Coolant mist must stay out of a robot's elbow where a round cast cover closes its side. Please design the seal between the two machined faces. From the common centre, the housing's rim runs from Ø105 to about Ø121, and the cover's from about Ø111 to Ø121. Four M4 screws go through on Ø108, at 0, 90, 180 and 270°. Round each screw, both castings have a boss that reaches inward to at least 48.5 mm from the centre. The faces end up 0.8 mm apart when the screws are tight. The joint doesn't move, but fitters open it now and then. 800 robots a year, with one such joint each.

I use 1 mm NBR sheet, which stands coolant and oil. Tightened to 0.8 mm it is squeezed by a fifth. It is cut on a steel-rule die, which costs little and gives every piece the same holes.

The ring is Ø120 outside, 0.5 mm inside the cover's edge, and Ø105 inside like the housing's rim. Between the screws the cover presses only on its outer 4.5 mm, and these do the sealing. Rubber keeps its volume, so the squeeze widens them by 4.5 × 0.2 / 0.8 = 1.1 mm, about half of it outward. The 0.5 mm takes that up: the tightened ring ends roughly flush with the cover and leaves no deep groove for swarf.

A plain ring fails at the screws. Their centres lie only 1.5 mm outside the inner edge, so the 4.5 mm holes would break through it and leak. I therefore add a round ear of Ø11 at each screw. It leaves 3.25 mm of rubber round the hole and rests wholly on the castings' bosses.

CAD program (CadQuery, mm):

```python
"""Elbow gasket."""

import cadquery as cq

CLEAR = {3: 3.4, 4: 4.5, 5: 5.5, 6: 6.6}
GASKET = 1
ELBOW_R = 62
FAR_SCREWS = 108

ELBOW_COVER_R = ELBOW_R - 1.5
screw = 4

hole = (
    cq.Workplane("XY")
    .circle(ELBOW_COVER_R - 8)
    .extrude(GASKET)
    .cut(
        cq.Workplane("XY")
        .polarArray(FAR_SCREWS / 2, 0, 360, 4)
        .circle((2 * screw + 3) / 2)
        .extrude(GASKET)
    )
)
piece = (
    cq.Workplane("XY")
    .circle(ELBOW_COVER_R - 0.5)
    .extrude(GASKET)
    .cut(
        cq.Workplane("XY")
        .polarArray(FAR_SCREWS / 2, 0, 360, 4)
        .circle(CLEAR[screw] / 2)
        .extrude(GASKET)
    )
    .cut(hole)
)

result = piece
```
